A robot's cable bundle is clamped at three places so that it twists only between them. Design one holder for all three; that is 900 a year.

The bundle is Ø25 and finished with its plugs on, so it can't be threaded through a closed hole. It sits in a slit rubber grommet made for a Ø32 hole in 2 mm sheet. Take the mounting face as height zero. The bundle's axis runs parallel to that face at height 42. Two M4 threads, 26 apart across the bundle, lie 13 mm behind the rear face of that sheet. One holder must pass, mounted, through a Ø84 opening centred on that face. The load is the bundle's twist and the pull of a tie. It is dry and enclosed.

The grommet fixes the sheet at 2 mm, so I cut DC01 by laser, bend it once and zinc plate it. The result is an angle 44 wide and 55 high, with a 20 mm foot behind the upright. It passes easily through the Ø84 opening.

The eye is Ø32 at height 42 and open at the top, so the finished bundle is laid in. The mouth is 30 wide, 2 mm narrower than the eye, and the soft grommet snaps past it and stays. Beside the eye 6 mm of sheet is left on each side, which is enough for the twist of a cable bundle.

The two outer top corners are rounded by 3 mm to spare cables and hands. The two corners of the mouth are rounded by 3 mm too, because the bundle passes them on its way in and square ones could cut into its cables; the 7 mm of sheet beside the mouth has room for both. Two 4.5 mm holes in the foot take the M4 screws.

The model, in build123d:

```python
"""Harness bracket. Its eye is open, so that the finished harness is laid in from the side."""

from build123d import *

CLEARANCE = {3: 3.4, 4: 4.5, 5: 5.5, 6: 6.6, 8: 9, 16: 18}


def pairs(places):
    """Each place and its mirror image across the x axis."""
    return [(x, side * y) for x, y in places for side in (1, -1)]


BRACKET_T, BRACKET_W, BRACKET_FOOT, BRACKET_EYE_H, BRACKET_EYE_D, BRACKET_MOUTH, BRACKET_H, BRACKET_CORNER = 2, 44, 20, 42, 32, 30, 55, 3
BRACKET_SCREWS = pairs([(-13, 13)])
LOW = (Align.CENTER, Align.CENTER, Align.MIN)


def outline(corners, plane=Plane.XY):
    """A polygon; a corner (u, v, radius) is rounded."""
    with BuildSketch(plane) as sketch:
        area = sum(a[0] * b[1] - a[1] * b[0] for a, b in zip(corners, [*corners[1:], corners[0]]))
        Polygon(*[c[:2] for c in (corners if area > 0 else corners[::-1])], align=None)
        for u, v, *radius in corners:
            if radius:
                fillet(sketch.vertices().sort_by_distance((u, v, 0))[0], radius[0])
    return sketch.sketch


def section(corners):
    """Half a section (r, z), to be revolved about z."""
    return outline(corners, Plane.XZ)


def up(z, x=0, y=0):
    return Plane((x, y, z))


def facing(side, x, z):
    """A plane at the distance x from the origin that faces +x (1) or -x (-1), with its y upward."""
    return Plane((side * x, 0, z), x_dir=(0, side, 0), z_dir=(side, 0, 0))


def turned(corners, x=0):
    with BuildPart() as part:
        revolve(section(corners), Axis.Z)
    return Pos(x, 0, 0) * part.part


def sink(plane, places, corners):
    """Cuts a round hole with this half section at each place on a face."""
    tool = turned(corners)
    add([plane.location * Pos(*place) * tool for place in places], mode=Mode.SUBTRACT)


def drill(plane, places, d, depth, mouth=0, above=0):
    """Plain holes or counterbores with a flat end."""
    r = d / 2
    top = [(0, above), (r + mouth, above)] if above else [(0, 0)]
    rim = [(r + mouth, 0), (r, -mouth)] if mouth else [] if above else [(r, 0)]
    sink(plane, places, [*top, *rim, (r, -depth), (0, -depth)])


def bent(path, t, plane):
    """The section of a sheet with square bends of inside radius t; the metal lies left of the path."""
    ways = [(Vector(*b) - Vector(*a)).normalized() for a, b in zip(path, path[1:])]
    lefts = [Vector(-w.Y, w.X) * t for w in ways]
    near, far = [path[0]], [tuple(Vector(*path[0]) + lefts[0])[:2]]
    for corner, a, b in zip(path[1:], lefts, lefts[1:]):
        outside = a.cross(b).Z > 0
        near.append((*corner, 2 * t if outside else t))
        far.append((*tuple(Vector(*corner) + a + b)[:2], t if outside else 2 * t))
    return outline([*near, path[-1], tuple(Vector(*path[-1]) + lefts[-1])[:2], *far[::-1]], plane)


with BuildPart() as part:
    extrude(bent([(-BRACKET_FOOT, 0), (BRACKET_T, 0), (BRACKET_T, BRACKET_H)], BRACKET_T, Plane.XZ.offset(BRACKET_W / 2)), BRACKET_W, dir=(0, 1, 0))
    drill(up(BRACKET_T), BRACKET_SCREWS, CLEARANCE[4], BRACKET_T)
    drill(facing(1, BRACKET_T, BRACKET_EYE_H), [(0, 0)], BRACKET_EYE_D, BRACKET_T)
    with Locations((0, 0, BRACKET_EYE_H)):
        Box(2 * BRACKET_T, BRACKET_MOUTH, BRACKET_H, align=LOW, mode=Mode.SUBTRACT)
    # After the mouth is cut, so that its two corners are rounded with the outer ones
    fillet(part.edges().filter_by(Axis.X).group_by(Axis.Z)[-1], BRACKET_CORNER)

result = part.part
```
